- Covers the screw holes in the top of a small linear carriage and keeps powder out.
- Datum: carriage middle at x 0, y 0; y runs backward (mm).
- Carriage top: flat, x ±25, y −52 to 12. Eight open screw holes lie within x ±22, y ±9.
- A bellows ends against the carriage's front face at y −52, just below its top.
- A saddle stands on this part from y −29 to 12. Its two M4 screws pass through at x ±11, y 0, and its 3 mm dowels at x ±19.5, y 0.
- M2.5 threads in the carriage at x ±20, y −48.
- The saddle brings 14 N of weight and about 0.9 N m.
- Fine dust; wiped by hand.
- 40 pieces a year.

This is a cover that also lies in a load path, because the saddle is clamped through it. It has to be flat, hard and even in thickness, so I take 2 mm 5052-H32 sheet, laser-cut, tumbled and anodised. A plastic cover would creep under the M4 screws.

The outline follows the carriage's 50 mm width and runs 3 mm past its front edge, to shed powder over the joint with the bellows.

The saddle's screws hold the rear half. Only the front needs its own fixing: two M2.5 countersunk screws, whose countersinks are 1.35 mm deep and leave a surface that wipes clean. The dowel holes are 3.4 mm, so the dowels locate the saddle on the carriage and the lid cannot disturb them.

CAD program (FreeCAD, mm):

```python
"""Carriage lid."""

import FreeCAD as App
import Part
from FreeCAD import Vector

UP = Vector(0, 0, 1)
DOWN = Vector(0, 0, -1)
SIDES = (-1, 1)
CLEAR = {2: 2.4, 2.5: 2.9, 3: 3.4, 4: 4.5, 5: 5.5, 6: 6.6}  # clearance holes, ISO 273
SUNK_HEAD = 2.24  # ISO 10642, times the thread
ARM_HALF = 25
CARRIAGE_Y = (-52, 12)
LID_T, LID_LAP = 2, 3
LID_SCREWS = [(side * 20, -48) for side in SIDES]
SADDLE_SCREWS, SADDLE_DOWELS = [(side * 11, 0) for side in SIDES], [(side * 19.5, 0) for side in SIDES]


def holes(points, way, d, depth, mouth=0):
    """Plain holes; mouth is the diameter of a 90 degree lead-in or countersink."""
    tools = []
    for point in points:
        tools.append(Part.makeCylinder(d / 2, depth, point, way))
        if mouth:
            tools.append(Part.makeCone(mouth / 2, d / 2, (mouth - d) / 2, point, way))
    return tools


def sunk(points, way, m, depth):
    """Clearance holes with a countersink for ISO 10642."""
    return holes(points, way, CLEAR[m], depth, SUNK_HEAD * m)


lid = Part.makeBox(
    2 * ARM_HALF,
    CARRIAGE_Y[1] - CARRIAGE_Y[0] + LID_LAP,
    LID_T,
    Vector(-ARM_HALF, CARRIAGE_Y[0] - LID_LAP, 0),
)
lid = lid.makeFillet(1, [e for e in lid.Edges if e.BoundBox.ZLength > LID_T / 2])

tools = holes([Vector(x, y, 0) for x, y in SADDLE_SCREWS], UP, CLEAR[4], LID_T)
tools += holes([Vector(x, y, 0) for x, y in SADDLE_DOWELS], UP, 3.4, LID_T)
tools += sunk([Vector(x, y, LID_T) for x, y in LID_SCREWS], DOWN, 2.5, LID_T)
for tool in tools:
    lid = lid.cut(tool)

result = lid.removeSplitter()
Part.show(result)
```
